- Datum: output axis, y up, z forward from the rear seam.
- Job: carries an actuator's boards and plugs, shielded from the motor's heat. IP54; 2,000 a year.
- Rear cover, z 0: 48 wide, y −26.4 (R75 underside) to 44.5. Front housing, z 37: 47.2 wide, top y 23.6. Both rims slip over, with O-ring beds 1 mm under the skin, cord 1.2.
- Motor: 38 mm case from z 16; its 8 mm magnet hub starts at z 10.5 and must face the power board's sensor. Its 8.7 × 5.5 plug passes at (11, −8).
- Fixing: four M3 nuts, (±16.4, ±16.4), z 18, through 5.5 mm metal sleeves.
- Power board, front face z 8: screws (±11, 25.5), (±17, 1); 5.6 mm notches in its flanks let the logic board's bosses pass.
- Logic board, front face z −2.5: screws (±18, 25), (±18, −8), which also hold the rear cover.
- Both boards: locating holes (±17.5, 10.3), 3.3 mm in the power board and 3.1 mm in the logic board.
- Connector plate, z 15.5: barrels 10 at (−14.7, 35), 7 at (4.5, 34) and (16.5, 34); M3 at (−4.8, 29.4), (10.4, 39.6), (−2.2, 39.4).

So many fixing points on one shell call for a moulding, here in PA6-GF30. A 3 mm bulkhead from z 12.5 to 15.5 separates the motor from the boards, and the tall head ends at its front face, where the connector plate sits.

The sensor must follow the magnet, so four ribs in front of the bulkhead centre the housing on the motor's case, with a 38.04 mm seat and a lead-in. Behind it, two pointed pegs locate both boards; their draft widens them from 2.9 mm at the point to 3.2 mm at the power board. Drafted bosses take the board screws, and webs tie those of the logic board to the flanks.

Each end has a spigot 4.5 mm long, its face 1.9 mm under the skin. That leaves 0.9 mm for the 1.2 mm cord. A shoulder at the root keeps the ring off the other rim's lead-in.

The sleeve holes are 5.45 mm, for a press fit. The plate's screws get blind holes for 4 mm inserts, so they open no path for water. Round each connector barrel a seat squeezes a 1.5 mm O-ring by 22 %.

The model, in CadQuery:

```python
"""Middle housing, drawn from the brief's datum.
Stations count from the actuator's rear face, 16 mm behind that datum: z = station - 16."""

import math
import cadquery as cq

HALF = 24  # half the width at the cover seam
BELLY, BELLY_R = 26.4, 75  # bowed underside: depth below the axis, radius
BACK, HEAD = 24, 44.5  # tops of the body and of the head above the axis
EDGE_R = 2.5
COVER_SEAM = 16
STEP = 31.5
MID_SEAM = 53
COVER_DRAFT, MID_DRAFT, FRONT_DRAFT, CORE_DRAFT = 1, 0.6, 0.75, 0.6
WALL = 1.8
BULKHEAD = 3
LIP = 1
LEAD_IN, LEAD_ANGLE, LEAD_R = 1, 18, 1  # ISO 3601-2 lead-in on rim and spigot: deeper than the squeeze, and rounded into the seat
SPIGOT_OUT, SPIGOT_IN, SPIGOT_L = 1.9, 2.9, 4.5  # its faces lie this far under the skin
RING_STOP, RING_STOP_PLAY = 1, 0.15  # a shoulder at the spigot's root keeps the O-ring off the rim's lead-in
CORD = 1.5
GLAND, GLAND_R = SPIGOT_OUT - LIP, 3.3  # width and outer corner; the corners are concentric, so the squeeze is 25 % all round
RADIAL_GAP, RADIAL_DEPTH = 0.78, 1.25  # a radial seat, in cords: 22 % squeeze, 80 % fill
INNER_R, FLOOR_R = 1.8, 0.6
PILOT_D = 1.7
PILOT_BOSS_D = 4.4
RIB = 1
RUN = 0.04
TIE = 16.4
SLEEVE_D = 5.5
SLEEVE_GRIP = 0.05
MOTOR_D = 38
HUB_HOLE = 12
MOTOR_SEAT_L, MOTOR_SEAT_W, MOTOR_SEAT_LEAD = 5, 1.5, 0.8  # four ribs centre the middle housing, and with it the sensor, on the motor
LEAD_X = 11
PLUG_WAY_W = 6.5
PLUG_WAY_H = 11
SUPPLY = ((-14.7, 35), 10)  # place and barrel diameter
BUS_IN = ((4.5, 34), 7)
BUS_OUT = ((16.5, 34), 7)
CONNECTORS = [SUPPLY, BUS_IN, BUS_OUT]
EARTH_AT = (-2.2, 39.4)
PANEL_SCREWS = [(-4.8, 29.4), (10.4, 39.6)]
INSERT_D = 4
INSERT_DEPTH = 5.5
INSERT_BOSS_D = 7.5
BLIND_FLOOR = 1
BOARD_T = 1.6
LOGIC_AT, POWER_AT = 11.9, 22.4
UPPER_SCREWS, LOWER_SCREWS = [(-18, 25), (18, 25)], [(-18, -8), (18, -8)]
POWER_SCREWS, POWER_PILOT_L = [(-11, 25.5), (11, 25.5), (-17, 1), (17, 1)], 5.5
PEGS, PEG_D, PEG_END, PEG_POINT = [(-17.5, 10.3), (17.5, 10.3)], 2.9, 9.5, 1.2  # they hold the logic board in line before the header's pins meet
PORT_Y = -8
TIES = [(x, y) for x in (-TIE, TIE) for y in (-TIE, TIE)]
INSERTS = PANEL_SCREWS + [EARTH_AT]
FLOOR = STEP - BULKHEAD
LOGIC_BACK, POWER_FRONT = LOGIC_AT + BOARD_T, POWER_AT + BOARD_T


def slope(degrees):
    return math.tan(math.radians(degrees))


def skin(station):
    """How far the draft has drawn the skin in from its widest section."""
    if station < COVER_SEAM:
        return (COVER_SEAM - station) * slope(COVER_DRAFT)
    return (min(station, MID_SEAM) - COVER_SEAM) * slope(MID_DRAFT) + max(station - MID_SEAM, 0) * slope(FRONT_DRAFT)


def outline(inset, top, radius=EDGE_R):
    """The housing's section: flat flanks and top over a bowed underside."""
    half, bow = HALF - inset, BELLY_R - inset
    foot = BELLY_R - BELLY - math.sqrt(bow**2 - half**2)
    section = (
        cq.Workplane("XY")
        .moveTo(-half, foot)
        .lineTo(-half, top - inset)
        .lineTo(half, top - inset)
        .lineTo(half, foot)
        .threePointArc((0, inset - BELLY), (-half, foot))
        .close()
        .val()
    )
    return section.fillet2D(radius, section.Vertices())


def sleeve(sections, top, origin=0, radius=EDGE_R):
    """A drafted length of housing through (station, inset) sections."""
    wires = [outline(inset, top, radius).moved(cq.Location((0, 0, at - origin))) for at, inset in sections]
    return cq.Workplane(obj=cq.Solid.makeLoft(wires, True))


def hollow(sections, top, origin=0, floor_r=FLOOR_R, radius=INNER_R):
    """A drafted room from its mouth to its floor, which meets the walls in a radius."""
    floor = ">Z" if sections[-1][0] > sections[0][0] else "<Z"
    return sleeve(sections, top, origin, radius).faces(floor).edges().fillet(floor_r)


def under_skin(depth, *stations):
    return [(at, skin(at) + depth) for at in stations]


def led_in(sections, top, origin, radius):
    """A seat and its lead-in through three sections, rounded where the two meet."""
    crease = sections[1][0] - origin
    return (
        sleeve(sections, top, origin, radius)
        .edges()
        .filter(lambda e: abs(e.Center().z - crease) < 0.01)
        .fillet(LEAD_R)
    )


def spigot(root, way, top, origin=0):
    """The lip that enters the next piece, with its lead-in and the O-ring's shoulder; way points to its tip."""
    tip = root + way * SPIGOT_L
    sections = under_skin(SPIGOT_OUT, root, tip - way * LEAD_IN) + under_skin(SPIGOT_OUT + LEAD_IN * slope(LEAD_ANGLE), tip)
    shoulder = sleeve(under_skin(LIP + RING_STOP_PLAY, root, root + way * RING_STOP), top, origin, GLAND_R - RING_STOP_PLAY)
    return led_in(sections, top, origin, GLAND_R - GLAND).union(shoulder)


def cones(places, low_d, high_d, z0, z1):
    """Upright cones from z0 up to z1."""
    cone = cq.Solid.makeCone(low_d / 2, high_d / 2, z1 - z0)
    return cq.Workplane("XY", origin=(0, 0, z0)).pushPoints(places).eachpoint(lambda at: cone.moved(at), True)


def posts(places, d, root, tip, draft=CORE_DRAFT):
    """Drafted bosses or core pins, d across at the tip."""
    root_d = d + 2 * abs(tip - root) * slope(draft)
    low, high = (root_d, d) if root < tip else (d, root_d)
    return cones(places, low, high, min(root, tip), max(root, tip))


def bores(places, d, z0, z1):
    return cq.Workplane("XY", origin=(0, 0, z0)).pushPoints(places).circle(d / 2).extrude(z1 - z0)


def radial_seat(at, shaft_d, cord, face):
    """An O-ring's seat round a shaft, sunk into a face that looks along +Z, with its lead-in."""
    d, lead = shaft_d + 2 * RADIAL_GAP * cord, 0.2 * cord
    return bores([at], d, face - RADIAL_DEPTH * cord, face).union(cones([at], d, d + lead, face - lead, face))


def webs(places, width, root, tip, reach):
    """Drafted ribs that tie bosses to the nearer flank."""
    ribs = cq.Workplane("XY")
    for x, y in places:
        middle, length = (x + math.copysign(reach, x)) / 2, reach - abs(x)
        ribs = ribs.union(
            cq.Workplane("XY", origin=(middle, y, root))
            .rect(length, width + 2 * abs(tip - root) * slope(CORE_DRAFT))
            .workplane(offset=tip - root)
            .rect(length, width)
            .loft(ruled=True)
        )
    return ribs


def turned(profile):
    """Revolves a closed profile of (diameter, z) about Z."""
    return cq.Workplane("XZ").polyline([(d / 2, z) for d, z in profile]).close().revolve(360, (0, 0, 0), (0, 1, 0))


def motor_seat(origin):
    """Four drafted ribs in front of the bulkhead, with a lead-in to the motor's case."""
    root, tip, seat = STEP - origin, STEP + MOTOR_SEAT_L - origin, MOTOR_D + RUN
    eased = seat + 2 * MOTOR_SEAT_L * slope(CORE_DRAFT)
    base = cq.Workplane("XY", origin=(0, 0, root))
    across = base.rect(2 * BELLY, MOTOR_SEAT_W).extrude(MOTOR_SEAT_L, taper=CORE_DRAFT)
    upright = (
        cq.Workplane("XY", origin=(0, 0, root))
        .rect(MOTOR_SEAT_W, 2 * BELLY)
        .extrude(MOTOR_SEAT_L, taper=CORE_DRAFT)
    )
    return (
        across.union(upright)
        .intersect(sleeve(under_skin(WALL, STEP, STEP + MOTOR_SEAT_L), BACK, origin))
        .cut(turned([(0, root), (seat, root), (eased, tip - 2 * MOTOR_SEAT_LEAD), (eased + 2 * MOTOR_SEAT_LEAD, tip), (0, tip)]))
    )


o = COVER_SEAM
rear_tip, front_tip = o - SPIGOT_L, MID_SEAM + SPIGOT_L
rear_in, front_in = skin(rear_tip) + SPIGOT_IN, skin(front_tip) + SPIGOT_IN
housing = sleeve(under_skin(0, o, STEP), HEAD, o).union(sleeve(under_skin(0, STEP, MID_SEAM), BACK, o))

# Spigots, and the rooms on both sides of the bulkhead
housing = (
    housing.union(spigot(o, -1, HEAD, o))
    .union(spigot(MID_SEAM, 1, BACK, o))
    .cut(hollow([(rear_tip, rear_in), (FLOOR, rear_in + (FLOOR - rear_tip) * slope(CORE_DRAFT))], HEAD, o))
    .cut(hollow([(front_tip, front_in), (STEP, front_in + (front_tip - STEP) * slope(CORE_DRAFT))], BACK, o))
    .union(motor_seat(o))
)

# The bulkhead keeps the motor's heat from the boards; holes for the magnet, the motor's plug and the sleeves
plug_way = (
    cq.Workplane("XY", origin=(LEAD_X, PORT_Y, FLOOR - o))
    .rect(PLUG_WAY_W, PLUG_WAY_H)
    .extrude(BULKHEAD)
    .edges("|Z")
    .fillet(1)
)
housing = (
    housing.cut(bores([(0, 0)], HUB_HOLE, FLOOR - o, STEP - o))
    .cut(plug_way)
    .cut(bores(TIES, SLEEVE_D - SLEEVE_GRIP, FLOOR - o, STEP - o))
)

# Bosses for the power board, and two pointed pegs that locate both boards
housing = (
    housing.union(posts(POWER_SCREWS, PILOT_BOSS_D, FLOOR - o, POWER_FRONT - o))
    .cut(posts(POWER_SCREWS, PILOT_D, POWER_FRONT - o, POWER_FRONT + POWER_PILOT_L - o))
    .union(posts(PEGS, PEG_D, FLOOR - o, PEG_END - o))
    .union(webs(PEGS, 2 * RIB, FLOOR - o, POWER_FRONT - o, HALF - SPIGOT_IN + 0.4))
    .union(cones(PEGS, PEG_D / 2, PEG_D, PEG_END - PEG_POINT - o, PEG_END - o))
)

# Bosses for the logic board and the cover's screws
screws, seat = UPPER_SCREWS + LOWER_SCREWS, LOGIC_BACK - o
housing = (
    housing.union(posts(screws, PILOT_BOSS_D, FLOOR - o, seat))
    .union(webs(screws, 3.6, FLOOR - o, seat, HALF - SPIGOT_IN + 0.4))
    .cut(posts(screws, PILOT_D, seat, seat + 9.5))
)

# Blind bosses for the connector plate's inserts
housing = housing.union(
    posts(INSERTS, INSERT_BOSS_D, FLOOR - o, STEP - INSERT_DEPTH - BLIND_FLOOR - o)
).cut(bores(INSERTS, INSERT_D, STEP - INSERT_DEPTH - o, STEP - o))

# Connector holes; their O-rings seal on the barrels
for at, barrel in CONNECTORS:
    housing = housing.cut(bores([at], barrel + 0.3, FLOOR - o, STEP - o)).cut(radial_seat(at, barrel, CORD, STEP - o))

result = housing
```
